Cover for the encoder at the rear of a servo motor. It keeps coolant out (IP67) and carries the signal receptacle. Datum: its joint face on the rear bracket, z rearward, y up.

- Bracket: round register 80 mm in diameter, 5.5 long, with a ramp at its end; four M4 threads on a 97 mm circle at 45°.
- Inside, keep free: radius 37 up to z = 22, radius 34 up to z = 35. At 45° and 225° two lugs, 10 mm wide, reach radius 39 up to z = 18.
- Receptacle, facing up: flange 21 mm square, four M2.5 screws 15 mm apart each way, 0.5 mm gasket; its back is 12 mm in diameter and reaches 8.5 mm below the flange.
- The cover may reach z = 50.
- It comes off for service.
- Yearly need: 50,000.

A closed cup with a boss on one side is a natural die casting, here in A380. Only the mouth is turned and the receptacle's pad milled.

The cup is 38.2 mm long with a 2.5 mm end wall, so its roof is at z = 35.7, just past the wiring. The side walls are 3 mm and lean by 1.6 degrees inside and out, so the cup leaves its die and keeps an even wall.

The mouth is 80.05 mm, an easy fit on the register. A groove 1.4 mm from the joint holds a 1.5 mm O-ring and squeezes it to 1.15, or by 23 %. It seals on the register, so the joint's screws need not press it. They pass through four lugs on a 4 mm rim.

The receptacle stands on a flat pad at y = 46, over a 12.5 mm hole. Its back then ends at y = 37.9, outside the encoder's room. The pad is thick enough for blind M2.5 threads, which can't leak.

The part in FreeCAD (millimetres):

```python
"""Encoder cover."""

import FreeCAD as App
import Part
from FreeCAD import Vector
from math import atan2, cos, degrees, radians, sin, sqrt, tan

STOCK = 0.6  # on cast faces that are machined
GLAND = 1.15
GROOVE_W = 2
GROOVE_LAND = 1.4
LEAD_IN = 0.5
TAP_PITCH = {2.5: 0.45, 3: 0.5, 4: 0.7, 5: 0.8}
CLEARANCE = {2.5: 2.9, 3: 3.4, 4: 4.5, 5: 5.5}
REGISTER_D = 80
REGISTER_L = 5.5
REGISTER_PLAY = 0.05
COVER_L = 38.2
COVER_D, COVER_ROOM_D, COVER_RIM_D, COVER_RIM_T, COVER_END_T = 85.5, 79.4, 91, 4, 2.5
COVER_PCD = 97
COVER_LUG_D = 10
COVER_PAD_W, COVER_PAD_H, COVER_PAD_L = 25, 46, 33.5
SIGNAL_Z = 20.9
SIGNAL_HOLES = 15
SIGNAL_THREAD = 4.3
SIGNAL_HOLE_D, SIGNAL_HOLE_L = 12.5, 9


def slope(length, degrees):
    return length * tan(radians(degrees))


def polar(r, degrees):
    return r * cos(radians(degrees)), r * sin(radians(degrees))


def ring_of(r, count, first=0):
    return [polar(r, first + k * 360 / count) for k in range(count)]


def grid_of(w, l, x=0, y=0):
    return [(x + i * w / 2, y + j * l / 2) for i, j in ((-1, -1), (1, -1), (1, 1), (-1, 1))]


COVER_HOLES = ring_of(COVER_PCD / 2, 4, 45)


def drafted_round(r, top_r, top, radius):
    """A drafted round body from the cast mouth up to top, with its top edge rounded."""
    body = Part.makeCone(r, top_r, top + STOCK, Vector(0, 0, -STOCK))
    return body.makeFillet(radius, [e for e in body.Edges if abs(e.CenterOfMass.z - top) < 0.01])


def drilled_depth(d, thread):
    return thread + 2 * TAP_PITCH[d]


def tapped_hole(d, thread, point=31):
    """A blind thread going down from z = 0, with the tap drill's run-out and point."""
    core, depth = (d - TAP_PITCH[d]) / 2, drilled_depth(d, thread)
    tip = slope(core, point)
    hole = Part.makeCylinder(d / 2, thread, Vector(0, 0, -thread))
    run_out = Part.makeCylinder(core, depth - thread, Vector(0, 0, -depth))
    return hole.fuse([run_out, Part.makeCone(0, core, tip, Vector(0, 0, -depth - tip))])


SIGNAL_FACE = App.Placement(Vector(0, COVER_PAD_H, SIGNAL_Z), App.Rotation(Vector(1, 0, 0), -90))
SIGNAL_SCREWS = grid_of(SIGNAL_HOLES, SIGNAL_HOLES)
COVER_BORE_R = (REGISTER_D + REGISTER_PLAY) / 2


def cover_room():
    roof = COVER_L - COVER_END_T
    return drafted_round(COVER_ROOM_D / 2, COVER_ROOM_D / 2 - slope(roof + STOCK, 1.6), roof, 2)


def rim_wire(inset, z):
    """The outline of the rim and its four lugs, moved inwards by inset."""
    r, lug, corner = COVER_RIM_D / 2 - inset, COVER_LUG_D / 2 - inset, 2 + inset
    # centre of the fillet between rim and lug, along and across the lug
    v = COVER_LUG_D / 2 + 2
    u = sqrt((COVER_RIM_D / 2 + 2) ** 2 - v ** 2)
    turn = degrees(atan2(v, u))
    foot_u, foot_v = polar(r, turn)
    mid_u, mid_v = polar(corner, 135 - turn / 2)
    end = COVER_PCD / 2

    edges = []
    for angle in (45, 135, 225, 315):
        c, s = cos(radians(angle)), sin(radians(angle))

        def at(along, across):
            return Vector(along * c - across * s, along * s + across * c, z)

        edges += [
            Part.Arc(at(foot_u, -foot_v), at(u + mid_u, -v + mid_v), at(u, -lug)).toShape(),
            Part.LineSegment(at(u, -lug), at(end, -lug)).toShape(),
            Part.Arc(at(end, -lug), at(end + lug, 0), at(end, lug)).toShape(),
            Part.LineSegment(at(end, lug), at(u, lug)).toShape(),
            Part.Arc(at(u, lug), at(u + mid_u, v - mid_v), at(foot_u, foot_v)).toShape(),
            Part.Arc(
                at(foot_u, foot_v),
                Vector(*polar(r, angle + 45), z),
                Vector(*polar(r, angle + 90 - turn), z),
            ).toShape(),
        ]
    return Part.Wire(edges)


def pad_wire(inset, z):
    x = COVER_PAD_W / 2 - inset
    back = COVER_PAD_H + STOCK + 0.3 - 10 + inset
    front = COVER_PAD_H + STOCK + 0.3 - inset
    return Part.makePolygon([
        Vector(-x, back, z), Vector(x, back, z), Vector(x, front, z), Vector(-x, front, z), Vector(-x, back, z),
    ])


def cover_casting():
    casting = drafted_round(COVER_D / 2, COVER_D / 2 - slope(COVER_L, 1.6), COVER_L, 4)
    rim = Part.makeLoft([rim_wire(0, -STOCK), rim_wire(slope(COVER_RIM_T + STOCK, 3), COVER_RIM_T)], True, True)
    pad = Part.makeLoft([pad_wire(0, -STOCK), pad_wire(slope(COVER_PAD_L + STOCK, 1), COVER_PAD_L)], True, True)
    casting = casting.fuse(rim).fuse(pad).removeSplitter()
    casting = casting.cut(cover_room())
    for x, y in COVER_HOLES:
        casting = casting.cut(
            Part.makeCone(CLEARANCE[4] / 2, CLEARANCE[4] / 2 + 0.35, COVER_RIM_T + STOCK, Vector(x, y, -STOCK))
        )
    return casting


cover = cover_casting()
cover = cover.cut(Part.makeBox(120, 120, 10, Vector(-60, -60, -10)))

mouth = Part.makeCone(COVER_BORE_R + LEAD_IN, COVER_BORE_R, LEAD_IN).fuse(
    Part.makeCylinder(COVER_BORE_R, REGISTER_L + 0.5 - LEAD_IN, Vector(0, 0, LEAD_IN))
)
cover = cover.cut(mouth)
cover = cover.cut(Part.makeCylinder(REGISTER_D / 2 + GLAND, GROOVE_W, Vector(0, 0, GROOVE_LAND)))

signal_cuts = [
    Part.makeBox(COVER_D, 2 * COVER_L, 2, Vector(-COVER_D / 2, -COVER_L, 0)),
    Part.makeCylinder(SIGNAL_HOLE_D / 2, SIGNAL_HOLE_L, Vector(0, 0, -SIGNAL_HOLE_L)),
]
screw_hole = tapped_hole(2.5, SIGNAL_THREAD)
signal_cuts += [screw_hole.translated(Vector(x, y, 0)) for x, y in SIGNAL_SCREWS]
for tool in signal_cuts:
    cover = cover.cut(tool.transformed(SIGNAL_FACE.toMatrix()))

result = cover.removeSplitter()
Part.show(result)
```
